Under a model tractor's opening hood, a motor pinion turns in an opening of the base plate. This part keeps fingers off it while the hood is open.

Heights are from the base plate's top, lengths from the pinion's axis, and widths outward from the pinion side of the motor's mounting plate.

- Pinion: 7.8 mm in diameter, 1 to 6.5 mm outward, rising 3 mm above the base plate.
- Mounting plate: 2 mm thick, 9 mm high, reaching about 13 mm forward and back. It shuts off the inner side beside the pinion.
- Motor: right behind the mounting plate, 27.7 mm in diameter, rising 13 mm above the base plate.
- Opening: reaches 13 mm outward, 19.5 mm forward and 20.5 mm back, and runs on inward round the motor.
- Two M3 screws come up through the base plate 23 mm outward, 11.5 mm forward and 12.5 mm back. Nobody can hold a loose nut.
- The closed hood leaves 47 mm of height.
- A 12 mm finger must not get in, nor a 20 N push bend it onto the gears.

Quantity: 200 a year.

The mounting plate already closes one side, so a wall and a roof are enough. One strip of 1.5 mm 5052 sheet, cut by laser and folded twice, gives both and a foot.

The wall stands 15 mm outward, just beyond the opening. The foot turns away from the gears to reach the screws. Its 4.2 mm holes take clinch nuts, so the screws go in from below alone. The roof turns the other way and ends over the mounting plate, 1.5 mm above its edge and 0.5 mm short of the motor.

The strip is 44 mm long and overlaps the opening by about 2 mm at each end. The ends stay open, but they are only 10.5 mm high under the roof, so a 12 mm finger stays out. The inner side is open too past the mounting plate's edges, but nothing thicker than 11 mm passes there between plate, roof and base plate.

A 20 N push on the roof's free edge acts about 17 mm from the wall. That gives 345 N mm on a section modulus of 16.5 mm³, or 21 MPa, so the sheet springs back.

The model, in CadQuery:

```python
"""Gear guard. Keeps a finger from the motor's pinion while the hood is open.

Drawn in the tractor's coordinates: the base plate's top is z = 76, the pinion's axis is at y = 81.5 (forward is -y),
and the pinion side of the mounting plate is x = -23 (outward is -x).
"""

import cadquery as cq

CLINCH = {3: (4.2, 6.3, 1.5), 4: (5.4, 7.9, 2)}  # self-clinching nut: hole, body, height
CLINCH_HOLE = CLINCH[3][0]
HULL_T, BODY_T = 2, 1.5  # inside bend radius: one thickness
HULL_TOP = 74
BASE_TOP = HULL_TOP + HULL_T
GUARD_X, GUARD_Y, GUARD_TOP, GUARD_SCREWS = -39.5, (60, 104), 88, ((-46, 70), (-46, 94))

t, (front, back) = BODY_T, GUARD_Y
foot, top = BASE_TOP + 2 * t, GUARD_TOP - 2 * t
foot_bend, top_bend = GUARD_X - t, GUARD_X + 2 * t  # x where each flange becomes flat
foot_tip, top_tip = foot_bend - 10, top_bend + 15

result = (
    cq.Workplane("XZ", origin=(0, front, 0))
    .moveTo(foot_tip, BASE_TOP)
    .lineTo(foot_bend, BASE_TOP)
    .tangentArcPoint((GUARD_X + t, foot), relative=False)
    .lineTo(GUARD_X + t, top)
    .tangentArcPoint((top_bend, GUARD_TOP - t), relative=False)
    .lineTo(top_tip, GUARD_TOP - t)
    .lineTo(top_tip, GUARD_TOP)
    .lineTo(top_bend, GUARD_TOP)
    .tangentArcPoint((GUARD_X, top), relative=False)
    .lineTo(GUARD_X, foot)
    .tangentArcPoint((foot_bend, BASE_TOP + t), relative=False)
    .lineTo(foot_tip, BASE_TOP + t)
    .close()
    .extrude(front - back)
    .faces("<X or >X")
    .edges("|Z")
    .fillet(1)
    .copyWorkplane(cq.Workplane("XY", origin=(0, 0, BASE_TOP)))
    .pushPoints(GUARD_SCREWS)
    .circle(CLINCH_HOLE / 2)
    .cutBlind(t)
)
```
